A servo motor's rear housing is open at the back, so that its resolver and leads can be reached. Design the lid, 5,000 a year. All distances are from the joint face and the shaft's axis.

- The housing ends in a 103 mm square with recessed corners; its four panels are 71 mm wide. The lid should follow this outline, because long keys pass through the recesses.
- Its bore is 93 mm, and along its wall the first 5 mm are free for a spigot and a seal. In the middle, the resolver, 52 mm across, reaches to 2.3 mm inside the joint face, and its nut, 21 mm across, to 0.5 mm.
- Four M3 threads, 7 mm deep, lie at (±27.5, ±45).
- The shaft's tail, 12 mm across, turns at 2,000 rpm and stands 0.5 mm out past the joint face.
- At most 8 mm may stand behind the joint.
- IP65, at up to 120 °C.
- A fitter must be able to lift the lid with a screwdriver after years in service.

A thin lid with few machined faces suits pressure die-casting, here in A380. Only the joint face and spigot are turned, and the screw holes drilled and countersunk.

The lid is 4 mm thick, which takes sunk M3 heads. Its middle is hollowed to a 2.5 mm wall, so the floor lies 1.5 mm behind the joint and clears the turning tail by 1 mm. A solid plate would touch it.

The 92.95 mm spigot is 5 mm long and has a groove for an O-ring of 1.5 mm cord. The screws lie outside this ring, so their holes need no seals. The ring also grips the lid, and the flush outline gives fingers no hold. Two notches in the joint face, 10 mm wide, 3 mm deep and 1.2 mm high, therefore take a screwdriver. They are cast in and stop short of the seal.

CAD program (build123d, mm):

```python
"""Rear cover. z runs along the shaft's axis: the joint face lies at z = -198.5, and the lid's outside faces -z."""

import functools
from build123d import *

FLANGE = 108
BODY, PANEL, NOTCH_R, EDGE_R = 104, 65, 8, 2
REAR_END = -198.5
COVER_END = -202.5
REAR_PANEL = 72
REAR_TAPER = 1  # draft: the rear end is so much narrower
REAR_BORE = 93
TIE_A, TIE_B = 45, 27.5  # the lid's screws lie in the shoulders of two opposite panels, at +y and -y
REAR_TIES = [(x, y) for x in (-TIE_A, TIE_A) for y in (-TIE_B, TIE_B)]
COVER_TIES = [(y, x) for x, y in REAR_TIES]
COVER_SPIGOT = 5
SPIGOT_WALL = 3
SPIGOT_PLAY = 0.05
GROOVE_AT = 2.5
GROOVE_W = 2
GROOVE_DEEP = 1.2
LEAD_IN = 0.5
COVER_EDGE = 1
COVER_WALL = 2.5
PRY_ANGLES, PRY_W, PRY_DEEP, PRY_H = (0, 270), 10, 3, 1.2  # notches in the cover's joint face for a screwdriver
SUNK_HEAD = 6.72
SMALL_CLEAR = 3.4
COVER_STOCK = 0.6
CAST_R = 1.5


def outline(corners, plane=Plane.XY):
    """A sketch through corners; a third number rounds that corner."""
    with BuildSketch(plane) as sketch:
        with BuildLine():
            Polyline(*[corner[:2] for corner in corners], close=True)
        make_face()
        for corner in corners:
            if len(corner) == 3:
                fillet(sketch.vertices().sort_by_distance(corner[:2])[0], corner[2])
    return sketch.sketch


def half_section(corners):
    """Corners as (radius, z), to revolve about z."""
    return outline(corners, Plane.XZ)


def body_corners(width, panel):
    """The square with a recess along each corner, for the mounting bolts."""
    a, b = width / 2, panel / 2
    quarter = [(a, b, EDGE_R), (b, b, NOTCH_R - (panel - PANEL) / 2), (b, a, EDGE_R)]  # the recess's arc keeps its centre
    return [(x * c - y * s, x * s + y * c, r) for c, s in ((1, 0), (0, 1), (-1, 0), (0, -1)) for x, y, r in quarter]


def body_section(width, panel, z):
    return outline(body_corners(width, panel), Plane.XY.offset(z))


def spigot_profile(bore, face, way, length):
    """A spigot from its root on the joint face to its tip, with the groove for an O-ring."""
    r, floor = (bore - SPIGOT_PLAY) / 2, bore / 2 - GROOVE_DEEP
    near, far = GROOVE_AT - GROOVE_W / 2, GROOVE_AT + GROOVE_W / 2
    steps = [(r, 0), (r, near), (floor, near), (floor, far), (r, far), (r, length - LEAD_IN), (r - LEAD_IN, length)]
    return [(x, face + way * z) for x, z in steps]


def joint_cut(bore, face, way, length):
    """What the lathe takes from a joint face and its spigot."""
    tip, past = face + way * length, face + way * (length + 2)
    inside = bore / 2 - SPIGOT_WALL - 1
    return half_section([(FLANGE, face), *spigot_profile(bore, face, way, length), (inside, tip), (inside, past), (FLANGE, past)])


COVER_PARTING = REAR_END + COVER_STOCK


def pry_notches():
    with BuildPart() as notches:
        with BuildSketch(Plane.XY.offset(REAR_END - PRY_H)):
            with Locations(*[Rot(0, 0, a) * Pos((BODY - REAR_TAPER) / 2, 0) for a in PRY_ANGLES]):
                RectangleRounded(2 * PRY_DEEP, PRY_W, 1)
        extrude(amount=PRY_H + COVER_STOCK, taper=-5)
    return notches.part


@functools.cache
def cover_casting():
    tip, floor = REAR_END + COVER_SPIGOT + COVER_STOCK, COVER_END + COVER_WALL
    spigot, wall = REAR_BORE / 2 + COVER_STOCK, REAR_BORE / 2 - SPIGOT_WALL
    width, panel = BODY - REAR_TAPER, REAR_PANEL - REAR_TAPER
    with BuildPart() as casting:
        loft([body_section(width, panel, COVER_PARTING), body_section(width - 0.3, panel - 0.3, COVER_END)], ruled=True)
        fillet(casting.faces().sort_by(Axis.Z)[0].edges(), COVER_EDGE)
        revolve(half_section([(0, COVER_PARTING), (spigot + 0.2, COVER_PARTING), (spigot, tip), (0, tip)]), Axis.Z)
        revolve(half_section([(0, tip), (wall, tip), (wall - 0.5, floor, CAST_R), (0, floor)]), Axis.Z, mode=Mode.SUBTRACT)
        add(pry_notches(), mode=Mode.SUBTRACT)
    return casting.part


with BuildPart() as cover:
    add(cover_casting())
    revolve(joint_cut(REAR_BORE, REAR_END, 1, COVER_SPIGOT), Axis.Z, mode=Mode.SUBTRACT)
    with Locations(Plane.XY.offset(COVER_END).reverse()):
        with Locations(*COVER_TIES):
            CounterSinkHole(SMALL_CLEAR / 2, SUNK_HEAD / 2, 5, 90)

result = cover.part
```
